The back of a toy robot's body, 100,000 a year, meets the front shell at y 0 and the base deck at z 39, with x left, y aft of the neck and z up from the floor. In that seam it shares journals for 15 mm shoulder sleeves along x at z 126, out to x ±58.4, and a 22 mm neck along z up to 154.4, whose two lugs, 4 long, must stop it 27 degrees each way, their flanks then at x ±7.9; 2.6 × 10 screws join it to front bosses, 5.4 across at the tip, ending at (±34, -13, 142) and (±42, -27, 92), and to the chassis at (±30, 36). It carries a 40 mm speaker facing aft at y 41, z 122, and a 60 × 32 × 1.6 board with its rear face at y 33.7, z 82, screws at x ±26 and a switch lever 4 × 3 with 4 of travel at x -6, z 77; the 555 g toy falls from 0.85 m.

Since the seam runs through all three axes, the journals are half bores that open forward, and the shell draws straight back. It is ABS with 2 mm walls, for falls. One slide forms the bottom edge.

The half bores have 0.2 of play. Round pads carry the shoulders out to x 58.4. A shelf inside steadies the neck lower down, and a web ties it to the roof. A notch in the neck's seat stops one of the lugs.

The front bosses end ahead of the seam, so tubes reach forward from the back wall to meet them. Each has a shallow socket that centres the boss, and a 2 mm floor for the screw head. Short screws thus do, driven from behind.

The speaker sits in a ring behind nine slots 1.9 wide. The ring only centres it; glue between its rim and the ledge holds it in a fall. Two posts hold the board at the depth where the switch lever comes through its slot. Forked clips on the back wall guide pairs of wires.

The model, in CadQuery:

```python
"""Rear shell."""

import math
import cadquery as cq


def sin(angle):
    return math.sin(math.radians(angle))


def cos(angle):
    return math.cos(math.radians(angle))


def tan(angle):
    return math.tan(math.radians(angle))


UP = (0, 0, 1)
FORE = (0, -1, 0)
AFT = (0, 1, 0)
LEFT = (1, 0, 0)
SIDES = (1, -1)
DRAFT = 0.6
BOSS_DRAFT = 1.2
THIN = 1.5  # left above the pilot holes of the chassis screws
SCREW_L = 10
PILOT = 2.15
CLEAR = 2.9
BOSS = 5.6
DECK_Z = 39
POSTS = [(side * 30, 36) for side in SIDES]  # screws through chassis and base into the body
SHELL_BOSS_H = 8
WALL, TOP_Z, TOP_X, WAIST_Z, WAIST_X, TOP_CORNER, EDGE = 2, 154, 48.6, 54, 56.2, 10, 3.5
SIDE_R = (TOP_Z - WAIST_Z) ** 2 / (2 * (WAIST_X - TOP_X))  # the sides bulge on this radius
SIDE_DRAFT = 1.2
STEP_Y, STEP = 16, 1.3
BACK_Y = 44
SHELL_SCREWS = [(side * x, y, z) for x, y, z in ((34, -13, 142), (42, -27, 92)) for side in SIDES]  # where front bosses meet rear tubes
SHOULDER_Z, PAD_R, PAD_X = 126, 22.5, 58.4
SLEEVE_D, NECK_D, NECK_SEAT_Z, NECK_SHELF_Z = 15, 22, 154.4, 145.9
STOP_X = 7.9
STOP_Y = 13
STOP_H = 4
WIRE_D, CLIP_X, CLIP_Y, CLIP_Z = 1.2, 26, 38, 112
SPEAKER_D, SPEAKER_Z, SPEAKER_Y, GRILLE_PITCH = 40, 122, 41, 3.6
BOARD_T = 1.6
BOARD_Y = 32.1
BOARD_Z = 82
BOARD_SCREW_X = 26
SWITCH_AT = (-6, 5)
SWITCH_LEVER = (4, 3, 4)
SWITCH_TRAVEL = 4


def peg(at, d, h, way=UP, draft=DRAFT):
    """A round boss or hole, d across where it starts, that narrows along way."""
    if draft:
        solid = cq.Solid.makeCone(d / 2, d / 2 - h * tan(draft), h, cq.Vector(*at), cq.Vector(*way))
    else:
        solid = cq.Solid.makeCylinder(d / 2, h, cq.Vector(*at), cq.Vector(*way))
    return cq.Workplane(obj=solid)


def pilot_hole(at, depth, way=UP):
    """The tapered hole that a tapping screw cuts its thread in."""
    return peg(at, PILOT, depth, way, 0.8)


def block(xs, ys, zs, way=UP, draft=DRAFT):
    """A rib or pocket between these limits at its root, that narrows along way."""
    spans, k = [sorted(xs), sorted(ys), sorted(zs)], [abs(v) for v in way].index(1)
    root = [(a + b) / 2 for a, b in spans]
    root[k] = spans[k][way[k] < 0]
    sizes = [b - a for a, b in spans]
    width, height, length = sizes[(k + 1) % 3], sizes[(k + 2) % 3], sizes[k]
    narrowing = 2 * length * tan(draft)
    return (
        cq.Workplane(cq.Plane(tuple(root), [AFT, UP, LEFT][k], way))
        .rect(width, height)
        .workplane(offset=length)
        .rect(width - narrowing, height - narrowing)
        .loft(ruled=True)
    )


def about(middle, width):
    return middle - width / 2, middle + width / 2


def beyond(at, way):
    """The space on the side of a plane through at that way points to."""
    return cq.Workplane(cq.Plane(at, normal=way)).rect(400, 400).extrude(400)


def seam_outline(inset, y):
    """The bulging sides of the body, run on past top and bottom."""
    r = SIDE_R - inset
    (low_x, low_z), (high_x, high_z) = [
        (WAIST_X - SIDE_R + r * math.cos(angle), WAIST_Z + r * math.sin(angle))
        for angle in (math.asin((z - WAIST_Z) / SIDE_R) for z in (DECK_Z - 5, TOP_Z + 5))
    ]
    return (
        cq.Workplane("XZ", origin=(0, y, 0))
        .moveTo(low_x, low_z)
        .threePointArc((WAIST_X - inset, WAIST_Z), (high_x, high_z))
        .lineTo(-high_x, high_z)
        .threePointArc((inset - WAIST_X, WAIST_Z), (-low_x, low_z))
        .close()
        .val()
    )


def rear_body(inset):
    """The band behind the seam and the narrower back, as a solid."""
    parts = []
    for step, depth, edge in ((0, STEP_Y, 0.8 * (not inset)), (STEP, BACK_Y, EDGE - inset)):
        length = depth - inset
        outlines = [
            seam_outline(inset + step, 0),
            seam_outline(inset + step + length * tan(SIDE_DRAFT), length),
        ]
        part = (
            cq.Workplane(obj=cq.Solid.makeLoft(outlines, True))
            .intersect(beyond((0, 0, TOP_Z - inset - step), (0, -sin(SIDE_DRAFT), -cos(SIDE_DRAFT))))
            .intersect(beyond((0, 0, DECK_Z - inset), UP))
        )
        part = part.faces(">Z").edges("<X or >X").fillet(TOP_CORNER - inset)
        if edge:
            part = part.faces(">Y").edges("not <Z").fillet(edge)
        parts.append(part)
    band, back = parts
    return band.union(back)


def pads(inset):
    """The halves of both shoulder pads that lie on this side of the seam; inset gives the pockets in them."""
    lean = tan(DRAFT)
    pad = peg((TOP_X - 6, 0, SHOULDER_Z), 2 * (PAD_R - inset), 20, LEFT, 0)
    pad = pad.intersect(beyond((PAD_X - inset, 0, 0), (-1, -lean, 0)))
    if inset:
        side_x = WAIST_X - (SHOULDER_Z - WAIST_Z) ** 2 / (2 * SIDE_R)
        pad = pad.intersect(beyond((side_x, 0, SHOULDER_Z), (1, -lean, (SHOULDER_Z - WAIST_Z) / SIDE_R)))
    else:
        pad = pad.faces(">X").edges().fillet(1.5)
    return pad.intersect(beyond((0, 0, SHOULDER_Z), AFT)).mirror("YZ", union=True)


def half_shell():
    """The wall, the pads with the shoulders' half bores, the neck's seat, stop and shelf, and two bosses for the chassis screws."""
    reach = 90
    fittings = block(about(0, NECK_D + 10), (0, BACK_Y), about(NECK_SHELF_Z, 1.2 + 2 * BACK_Y * tan(DRAFT)), FORE)
    fittings = fittings.union(
        block(about(0, 0.8 + 2 * BACK_Y * tan(DRAFT)), (0, BACK_Y), (NECK_SHELF_Z, TOP_Z), FORE)
    )  # ties the shelf to the roof
    for x, y in POSTS:
        fittings = (
            fittings
            .union(block(about(x, BOSS - 0.2), (y - BOSS / 2, reach), (DECK_Z, DECK_Z + SHELL_BOSS_H + THIN), AFT, -BOSS_DRAFT))
            .cut(pilot_hole((x, y, DECK_Z), SHELL_BOSS_H))
            .cut(block(about(x, 2.6), (y + 2.6, y + 5.4), (DECK_Z, DECK_Z + SHELL_BOSS_H), draft=BOSS_DRAFT))
        )
    fittings = fittings.intersect(beyond((0, 0, DECK_Z), UP)).intersect(rear_body(WALL * 0.65))

    return (
        peg((0, 0, TOP_Z - 3), NECK_D + 12, 4, draft=0)
        .intersect(beyond((0, 0, NECK_SEAT_Z), (0, -tan(DRAFT), -1)))
        .intersect(beyond((0, 0, TOP_Z), AFT))
        .union(rear_body(0))
        .union(pads(0))
        .cut(rear_body(WALL))
        .cut(pads(WALL))
        .union(fittings)
        .cut(peg((-PAD_X - 1, 0, SHOULDER_Z), SLEEVE_D + 0.2, 2 * PAD_X + 2, LEFT, 0))
        .cut(peg((0, 0, NECK_SHELF_Z - 3), NECK_D + 0.2, 15, draft=0))
        .cut(block(about(0, 2 * STOP_X + 0.2), (0, STOP_Y), about(NECK_SEAT_Z, 2 * STOP_H + 1.4), AFT))  # stops a forced head
    )


inside = BACK_Y - WALL
shell = half_shell()
for x, y, z in SHELL_SCREWS:  # a tube that reaches over each front boss
    depth = BACK_Y - y
    shell = (
        shell
        .union(peg((x, y - 1.5, z), 9, depth + 1, AFT, -DRAFT))
        .cut(peg((x, y + WALL, z), 6, depth - WALL, AFT, -DRAFT))
        .cut(peg((x, y, z), BOSS - 0.1, 1.5, FORE, -5))
        .cut(peg((x, y, z), CLEAR, WALL, AFT, 0))
    )
shell = (
    shell
    .union(peg((0, inside, SPEAKER_Z), SPEAKER_D + 3, 3, FORE))
    .cut(peg((0, SPEAKER_Y, SPEAKER_Z), SPEAKER_D + 0.3, 3, FORE, -3))
    .cut(peg((0, SPEAKER_Y, SPEAKER_Z), SPEAKER_D - 5, inside - SPEAKER_Y, AFT, 3))
)
back_wall = cq.Plane((0, inside, 0), (-1, 0, 0), AFT)
for k in range(-4, 5):
    shell = shell.cut(
        cq.Workplane(back_wall)
        .center(0, SPEAKER_Z + k * GRILLE_PITCH)
        .slot2D(2 * math.sqrt((SPEAKER_D / 2 - 3.5) ** 2 - (k * GRILLE_PITCH) ** 2), 1.9)
        .extrude(WALL, taper=4)
    )
switch_slot = (
    cq.Sketch()
    .rect(SWITCH_LEVER[0] + SWITCH_TRAVEL + 1.4, SWITCH_LEVER[1] + 1.4)
    .vertices()
    .fillet(0.6)
)
shell = shell.cut(
    cq.Workplane(back_wall)
    .center(-SWITCH_AT[0], BOARD_Z - SWITCH_AT[1])
    .placeSketch(switch_slot)
    .extrude(WALL, taper=4)
)
for side in SIDES:
    shell = (
        shell
        .union(block(about(side * CLIP_X, 5), (CLIP_Y - 3, inside), about(CLIP_Z, 1.3), FORE, 1))  # forked clip for two wires
        .cut(block(about(side * CLIP_X, WIRE_D + 0.1), (CLIP_Y - 3, CLIP_Y + 2), about(CLIP_Z, 3), FORE, -1))
        .union(peg((side * BOARD_SCREW_X, inside, BOARD_Z), BOSS, inside - BOARD_Y - BOARD_T, FORE))
        .cut(pilot_hole((side * BOARD_SCREW_X, BOARD_Y + BOARD_T, BOARD_Z), SCREW_L - 1, AFT))
    )

result = shell
```
